Datum: the shaft's axis and the seam with the pump chamber; up is positive.

- Job: holds a 230 V stator in poured resin, keeps water from it, and carries a submerged aquarium filter on glass.
- Stator: 20 mm tall from +8.5, 31 mm wide, x −9 to +30.7. Its poles close on a 20.2 mm circle. Coils reach y ±22.5 and down to +1.8.
- Wet rotor: magnet 16 mm across, +7.5 to +29.5. A thrust washer seats at +31.5; above it a 6 × 6 mm rubber bushing holds the shaft.
- Pump chamber: four ears, 22 mm radius, 2 mm thick, lock by a 27° turn. O-ring 31 × 1.5, between −1 and −3.2, in a 33.9 mm bore. Impeller 26.6 mm across up to −1.5.
- Cord sleeve: 8.6 mm hole at x −4.5, +32, in a 1.8 mm side wall.
- Three suction cups behind: necks 4.7 mm, heads 8.4 mm.
- Cover seam at +38. The cover is hollow up to +41.6 above the bushing.
- Load: 10 N hanging below, or 20 N pushing down on the outlet, 78 mm from the axis.
- 150,000 a year.

The housing must part water from mains without a moving seal, so the rotor runs in a blind well that is one piece with the floor. I mould it in flame-retardant ABS, with 1.8 mm outer walls and 0.55° of draft.

The well's wall lies in the magnetic gap, so it is only 1.3 mm thick. Its bore tapers from 17.6 to about 17 mm, which leaves at least 0.5 mm round the magnet. The outside centres the poles, and two ribs carry the stator at +8.5. The bushing's pocket is 7 mm deep, so the squeezed rubber has room to lengthen.

Below the floor, a 31.4 mm spigot stretches the O-ring. Four hooks with 2.2 mm shelves take the ears, and a post on each stops the turn. Pips give the detent. The 20 N push also levers on the hooks, which needs a test.

The suction cups slide into keyholes whose 3.6 mm waist keeps the 4.7 mm neck. Slides in the mould form the hooks, the keyholes and the cord's hole.

CAD program (CadQuery, mm):

```python
"""Housing."""

import math
import cadquery as cq

WALL = 1.8
DRAFT = 0.55
PLAY = 0.15
HEAD_Z = 230
COVER_Z = 268
RIB_T = 1.3
EARS = 4
EAR_R = 22
EAR_T = 2
HOOK_IN, HOOK_OUT, HOOK_POST, HOOK_T, HOOK_GAP = 19.3, 24, 8, 2.2, EAR_T + 0.1
PUMP_DETENT = 0.18
HOOK_PIP_R = 1
HOOK_PIP_TURN = 27
SEAL_ROOM = 2.2
SEAL_SEAT = 15.7
SEAL_STEP = 1
HEAD_H, HEAD_W, HEAD_BACK, NOSE_X, NOSE_W, NOSE_BULGE, SHOULDER_X = COVER_Z - HEAD_Z, 52, 33.7, -24.4, 26, 1.3, -14.8
MOUNT_W, MOUNT_H, MOUNT_GAP, MOUNT_REACH, MOUNT_PAD = 13, 4.6, 2.7, 5, 0.2
MOUNTS = [(-19.4, 260.4, 0), (19.4, 260.4, 180), (0, 241, 90)]  # y, z and turn
SUCKER_NECK = 2.3
SUCKER_HEAD = 4.2
CORD_X = -4.5
CORD_Z = 262
CORD_HOLE_R = 4.3
WELL_R = 8.8
WELL_T = 1.3
WELL_TOP = 261.5
MOTOR_Z, SHEET, SHEETS = 248.5, 0.5, 40
LEG_Y = 11.5
LEG_W = 8
YOKE_X = 23.9
YOKE_W = 6.8
DIMPLE_X = (-6.3, YOKE_X + YOKE_W / 2)
BUSH_R = 3
BUSH_GRIP = 0.1
POCKET_H = 7
STACK = SHEET * SHEETS
UPPER_BUSH_Z = WELL_TOP + POCKET_H


def lean(height, angle=DRAFT):
    """What a drafted wall leans over that height."""
    return height * math.tan(math.radians(angle))


def turned(*points):
    """A half section (radius, height), revolved about Z."""
    return cq.Workplane("XZ").polyline([(-r, z) for r, z in points]).close().revolve(360, (0, 0, 0), (0, 1, 0))


def bush_pocket():
    """A bushing's pocket as (radius, depth), from its mouth, on which the thrust washer lies, to its floor."""
    bore = BUSH_R - BUSH_GRIP
    return [(bore + 0.2, 0), (bore, 0.4), (bore - lean(POCKET_H), POCKET_H), (0, POCKET_H)]


def head_plan(inset, drawn_in, z):
    """The head's plan at z, without its nose: so far inside the outer face, and drawn in further by the draft."""
    # the slanted sides run on to a tip, which the bulged nose cuts off
    slope = (SHOULDER_X - NOSE_X) / (HEAD_W / 2 - NOSE_W / 2)
    side, back = HEAD_W / 2 - inset - drawn_in, HEAD_BACK - inset - drawn_in
    tip = SHOULDER_X - slope * HEAD_W / 2 + (inset + drawn_in) * math.hypot(1, slope)
    shoulder = tip + slope * side
    return (
        cq.Sketch()
        .polygon([(tip, 0), (shoulder, -side), (back, -side), (back, side), (shoulder, side), (tip, 0)])
        .vertices(">>X[1]").fillet(9 - inset - drawn_in)
        .reset()
        .vertices(">X").fillet(max(1.8 - inset, 1.1) - drawn_in)
        .reset()
        .moved(cq.Location((0, 0, z)))
    )


def head_body(inset, bottom):
    """The head, so far inside its outer face, from that bottom up to the rim, with draft."""
    height = HEAD_H - bottom
    body = (
        cq.Workplane("XY")
        .placeSketch(head_plan(inset, lean(height), bottom), head_plan(inset, 0, HEAD_H))
        .loft(ruled=True)
    )
    nose_r = ((NOSE_W / 2) ** 2 + NOSE_BULGE ** 2) / (2 * NOSE_BULGE)
    nose = cq.Solid.makeCone(
        nose_r - inset - lean(height), nose_r - inset, height,
        pnt=cq.Vector(NOSE_X - NOSE_BULGE + nose_r, 0, bottom), dir=cq.Vector(0, 0, 1),
    )
    return body.intersect(cq.Workplane(obj=nose))


def head_room():
    return head_body(WALL, WALL).faces("<Z").edges().fillet(0.5)


MOUNT_PLACES = [
    cq.Location(cq.Plane((HEAD_BACK, y, z - HEAD_Z), (0, 1, 0), (1, 0, 0))) * cq.Location((0, 0, 0), (0, 0, 1), turn)
    for y, z, turn in MOUNTS
]
CORD_PLACE = (CORD_X, HEAD_W / 2 - lean(COVER_Z - CORD_Z), CORD_Z - HEAD_Z)


def mount_pocket(length):
    """The room for a suction cup's head, open toward -X."""
    return (
        cq.Workplane("YZ", origin=(-MOUNT_REACH, 0, MOUNT_PAD + MOUNT_GAP / 2))
        .rect(MOUNT_W - 2.8, MOUNT_GAP)
        .extrude(MOUNT_REACH + SUCKER_HEAD + 0.3, taper=DRAFT)
        .faces("<X").wires().toPending()
        .extrude(-length)
    )


def mount():
    block = (
        cq.Workplane("XY", origin=(0.5, 0, -1.2))
        .rect(2 * MOUNT_REACH + 1, MOUNT_W)
        .extrude(MOUNT_H + 1.2, taper=1)
    )
    # a keyhole whose waist keeps the neck
    keyhole = cq.Workplane("XY", origin=(0, 0, MOUNT_GAP - 0.5)).circle(SUCKER_NECK).extrude(MOUNT_H)
    waist = (
        cq.Workplane("XY", origin=(0, 0, MOUNT_GAP - 0.5))
        .polyline([(0, -1.8), (0, 1.8), (-2.4, 1.8), (-MOUNT_REACH - 0.5, 3.6), (-MOUNT_REACH - 0.5, -3.6), (-2.4, -1.8)])
        .close()
        .extrude(MOUNT_H)
    )
    return block.cut(keyhole.union(waist)).cut(mount_pocket(1))


def hook():
    """A shelf for an ear of the pump chamber, hung from a wall outside it and from the post that stops it."""
    reach = EAR_R + PLAY
    slot = (
        cq.Workplane("YZ", origin=(HOOK_POST, 0, 0))
        .polyline([(0, 0), (0, -HOOK_GAP - 0.5), (1.5, -HOOK_GAP), (HOOK_POST, -HOOK_GAP), (HOOK_POST, 0)])
        .close()
        .extrude(HOOK_OUT - HOOK_POST)
        .edges(cq.selectors.NearestToPointSelector(((HOOK_POST + HOOK_OUT) / 2, HOOK_POST, -HOOK_GAP)))
        .fillet(0.3)
        .intersect(turned((0, 0), (reach, 0), (reach, 0.3 - HOOK_GAP), (reach - 0.8, -HOOK_GAP - 0.5), (0, -HOOK_GAP - 0.5)))
    )
    height = HOOK_GAP + HOOK_T
    ring = turned((HOOK_IN, 0), (HOOK_OUT, 0), (HOOK_OUT - lean(height), -height), (HOOK_IN + lean(height), -height))
    pip = (
        turned((0, 0), (HOOK_PIP_R, 0), (HOOK_PIP_R - lean(height), -height), (0, -height))
        .translate((HOOK_IN - 0.1 - PUMP_DETENT + HOOK_PIP_R, 0, 0))
        .rotate((0, 0, 0), (0, 0, 1), HOOK_PIP_TURN)
    )
    return (
        cq.Workplane("XY")
        .rect(HOOK_OUT + 1, HOOK_POST + HOOK_T, centered=False)
        .extrude(-height, taper=DRAFT)
        .intersect(ring)
        .union(pip)
        .cut(slot)
    )


def make_housing():
    well, pocket, pilot = WELL_TOP - HEAD_Z, UPPER_BUSH_Z - HEAD_Z, -SEAL_STEP - SEAL_ROOM - 2.3
    housing = head_body(0, 0).faces("<Z").edges().fillet(0.8)
    block = mount().val()
    for place in MOUNT_PLACES:
        housing = housing.union(cq.Workplane(obj=block.moved(place)))
    housing = housing.cut(head_room())

    # the stator lies on two ribs, and the well centres its poles
    ribs = (
        cq.Workplane("XY", origin=(0, 0, WALL))
        .pushPoints([(x, 0) for x in DIMPLE_X])
        .rect(RIB_T, 2 * LEG_Y + LEG_W)
        .extrude(MOTOR_Z - STACK / 2 - HEAD_Z - WALL, taper=DRAFT)
    )
    housing = housing.union(ribs)

    bore = [(WELL_R, 0), (WELL_R - lean(well), well), *[(r, well + depth) for r, depth in bush_pocket()]]  # rotor well
    housing = housing.union(
        turned((0, 0), (WELL_R + WELL_T, 0), (WELL_R + WELL_T - lean(well + 1.4), well + 1.4), (BUSH_R + 1.3, well + 1.4),
               (BUSH_R + 1.2, pocket + 1.4), (0, pocket + 1.4))
    )
    housing = housing.cut(turned((0, 0), *bore))

    # the O-ring is stretched over this spigot
    housing = housing.union(
        turned((SEAL_SEAT - 1.5, 0), (SEAL_SEAT - 1.4, pilot), (SEAL_SEAT - 0.4, pilot), (SEAL_SEAT, pilot + 1.5), (SEAL_SEAT, -SEAL_STEP),
               (SEAL_SEAT + 1, -SEAL_STEP), (SEAL_SEAT + 1, 0))
    )

    ear_hook = hook()
    for k in range(EARS):
        housing = housing.union(ear_hook.rotate((0, 0, 0), (0, 0, 1), k * 360 / EARS))

    cord_hole = cq.Workplane("XZ", origin=CORD_PLACE).circle(CORD_HOLE_R).extrude(2 * WALL, both=True)
    return housing.cut(cord_hole)


result = make_housing()
```
